Hold the radio receiver of a small quadcopter between its two rear posts, near the top, so that it can be pushed in from behind and pulled out again without tools.

The receiver, in its soft sleeve, is 10.6 x 10.6 x 4.4 mm and weighs under 1 g. Four wires and a thin coax leave it at the front.

Datum: midway between the posts, x aft, z up, 22.5 mm above the frame. The posts are 5.0 mm across at y = ±11. An antenna cable loops round this place: stay ahead of x = 15, below z = 5.5, and above z = -2.5 from x = 5 aft. Ahead of x = 0, a plug lies just below z = -1.1; the top of its cable falls from z = -1.7 there to z = -2.6 at x = 5.

A hard landing pulls holder and receiver down with up to 3 N, and nothing supports them from below. Fifty a year.

The receiver weighs next to nothing, so the holder is a thin shell: a hood with a 0.8 mm roof and 0.9 mm sides, sintered in PA12.

A closed box would waste the little height there is. Only a narrow stirrup, 3.5 mm long, passes under the receiver, from x = 5 to 8.5, where the cable has dropped away. It reaches z = -2 and leaves a room 4.6 mm high and 11 mm wide.

At the front a sill stops the receiver and lets the wires out beneath it. At the back a barb 0.6 mm high hangs from the roof. Its 30° ramp lifts the roof as the receiver goes in. Its front face leans 45°, so that a firm pull brings the receiver out again: at a friction of 0.3 the pull is about twice the force that lifts the roof. A face only 18° from upright would ask for 33 times that force and lock the receiver in. The face's root lies 0.6 mm ahead of the barb's tip and leaves 10.96 mm behind the sill for the 10.6 mm receiver. This puts the tip at x = 12.4 and the hood's end at x = 13.4, within the limit of 15; a hood that ended at x = 13 would leave only 10.56 mm, too little for the receiver.

Two slit rings, reamed to 4.9 mm and 4.8 mm high, spring onto the posts. At about 0.6 N per millimetre they hold nearly 6 N, twice what the landing asks.

The part in OpenSCAD (millimetres):

```openscad
// Receiver holder. A hood with a stirrup under it. The origin lies midway between the rear standoffs, under the rings.

$fn = 96;
eps = 0.01;

REAR_X = 28;
REAR_Y = 11;
RING_D = 7.2;
RING_BORE = 4.9;  // reamed
RING_LEAD_IN = 0.3;
RING_SLIT = 0.6;  // on the inboard side: a ring springs open by 0.4% of strain and holds 0.6 N for each mm of its height
RX_RING_H = 4.8;
RX_WEB_L = 3.2;
RX_X0 = 28;
RX_X1 = 41.4;
RX_W = 12.8;
RX_H = 4.2;
RX_STIRRUP_X0 = 33;
RX_STIRRUP_X1 = 36.5;
RX_STIRRUP_DROP = 2;
RX_BOARD_W = 10.6;
RX_WALL = 0.8;
RX_PLAY = 0.4;
RX_SILL_L = 0.8;
RX_SILL_H = 1;
RX_CATCH_W = 3;
RX_CATCH_H = 0.6;
RX_RAMP = 30;

x0 = RX_X0 - REAR_X;
x1 = RX_X1 - REAR_X;
roof = RX_H - RX_WALL;

// A box from x = 0 and z = 0, centred on y.
module block(length, width, height) {
    translate([0, -width / 2, 0])
        cube([length, width, height]);
}

// The bore of a ring on a standoff, from z = 0 upward, with a lead-in at each end and the slit.
module ring_bore(length, slit_angle) {
    r = RING_BORE / 2;
    rotate_extrude()
        polygon([
            [0, -eps],
            [r + RING_LEAD_IN, -eps],
            [r + RING_LEAD_IN, 0],
            [r, RING_LEAD_IN],
            [r, length - RING_LEAD_IN],
            [r + RING_LEAD_IN, length],
            [r + RING_LEAD_IN, length + eps],
            [0, length + eps]
        ]);
    rotate(slit_angle)
        translate([0, 0, -eps])
            block(RING_D / 2 + 0.1, RING_SLIT, length + 2 * eps);
}

module hood() {
    difference() {
        union() {
            translate([x0, 0, 0])
                block(x1 - x0, RX_W, RX_H);
            translate([RX_STIRRUP_X0 - REAR_X, 0, -RX_STIRRUP_DROP])
                block(RX_STIRRUP_X1 - RX_STIRRUP_X0, RX_W, RX_STIRRUP_DROP + eps);
            block(RX_WEB_L, 2 * REAR_Y, RX_H);
            for (side = [-1, 1])
                translate([0, side * REAR_Y, 0])
                    cylinder(d = RING_D, h = RX_RING_H);
        }
        for (side = [-1, 1])
            translate([0, side * REAR_Y, 0])
                ring_bore(RX_RING_H, -side * 125);
        translate([x0 - 1, 0, RX_WALL - RX_STIRRUP_DROP])
            block(x1 - x0 + 2, RX_BOARD_W + RX_PLAY, roof + RX_STIRRUP_DROP - RX_WALL);
    }
}

module catch() {
    tip = x1 - RX_CATCH_H * cos(RX_RAMP) / sin(RX_RAMP);
    rotate([90, 0, 0])
        linear_extrude(RX_CATCH_W, center = true)
            polygon([
                [tip - RX_CATCH_H, roof],
                [tip, roof - RX_CATCH_H],  // the front face leans 45°, so a firm pull frees the receiver
                [x1, roof],
                [x1, roof + eps],
                [tip - RX_CATCH_H, roof + eps]
            ]);
}

union() {
    hood();
    // the receiver stops at a sill, behind a barb on the springy roof
    translate([x0, 0, roof - RX_SILL_H])
        block(RX_SILL_L, RX_W, RX_SILL_H + eps);
    catch();
}
```
